The worm shaft of a dividing head ends in a loose steel ball. An adjustable plug behind the ball takes the thrust and lets the user remove end float. Depths are from the housing's outer face.

- The housing is threaded M20 × 1.5 to a depth of 14.5 mm. An 18.5 mm plain bore follows, to 26 mm.
- The 10 mm ball's crest lies 26 mm deep, 3 mm off the plug's axis. When the worm is swung out of mesh, the ball moves 3.4 mm across the plug on a 3 mm radius.
- Thrust on the ball reaches 800 N (20 N m at a wheel radius of 25 mm).
- An M5 set screw comes in from the side at 17 mm depth and must hold the setting.
- Adjustment is from outside, with an ordinary hexagon key.
- Yearly need: 2,000. The head is oiled by hand.

A ball pressing on a flat touches it at a point, and here 800 N goes through that point. Soft steel would dent and the end float would come back, so the plug is turned from case-hardening steel and its thrust face hardened.

The face is flat because the ball sits 3 mm off the plug's axis and moves when the worm is released. A centre hollow would miss it. At 17.9 mm diameter, the face holds the whole of the ball's path.

The plug is 26 mm long and ends flush with the housing. The outer 12 mm carries the M20 × 1.5 thread, on which a turn of 12° moves the face 0.05 mm. The inner 14 mm is plain and clears its bore by 0.6 mm. The set screw bears on this plain length, so it cannot crush the thread.

The 8 mm hexagon socket and its drilled end stop 10 mm in. The metal behind the set screw is therefore solid.

The model, in FreeCAD:

```python
"""Worm plug. Z runs outward along its axis from the housing's middle plane: the thrust face is at z = 20, the housing's outer face at z = 46."""

import math

import FreeCAD as App
import Part
from FreeCAD import Vector

BODY_W = 92
SIDE = BODY_W / 2
SHAFT_BACK = -18
BALL_D = 10
BALL_SEAT = 8
PLUG_THREAD = 20
PLUG_D = 18.5
PLUG_THREAD_L = 12
PLUG_HEX = 8
PLUG_AT = BALL_D - BALL_SEAT - SHAFT_BACK

shank = Part.makeCylinder((PLUG_D - 0.6) / 2, SIDE - PLUG_THREAD_L - PLUG_AT, Vector(0, 0, PLUG_AT))
thread = Part.makeCylinder(PLUG_THREAD / 2, PLUG_THREAD_L, Vector(0, 0, SIDE - PLUG_THREAD_L))
rims = [e for e in thread.Edges if isinstance(e.Curve, Part.Circle)]
thread = thread.makeChamfer(1, rims)
plug = shank.fuse(thread).removeSplitter()

hole = Part.makeCylinder((PLUG_HEX + 0.1) / 2, PLUG_HEX + 2 + 0.5, Vector(0, 0, SIDE - PLUG_HEX - 2))
plug = plug.cut(hole)

hex_r = (PLUG_HEX + 0.1) / 2 / math.cos(math.radians(30))
corners = [
    Vector(hex_r * math.cos(math.radians(a)), hex_r * math.sin(math.radians(a)), SIDE)
    for a in range(0, 360, 60)
]
hexagon = Part.Face(Part.makePolygon(corners + corners[:1]))
plug = plug.cut(hexagon.extrude(Vector(0, 0, -PLUG_HEX))).removeSplitter()

result = plug
Part.show(result)
```
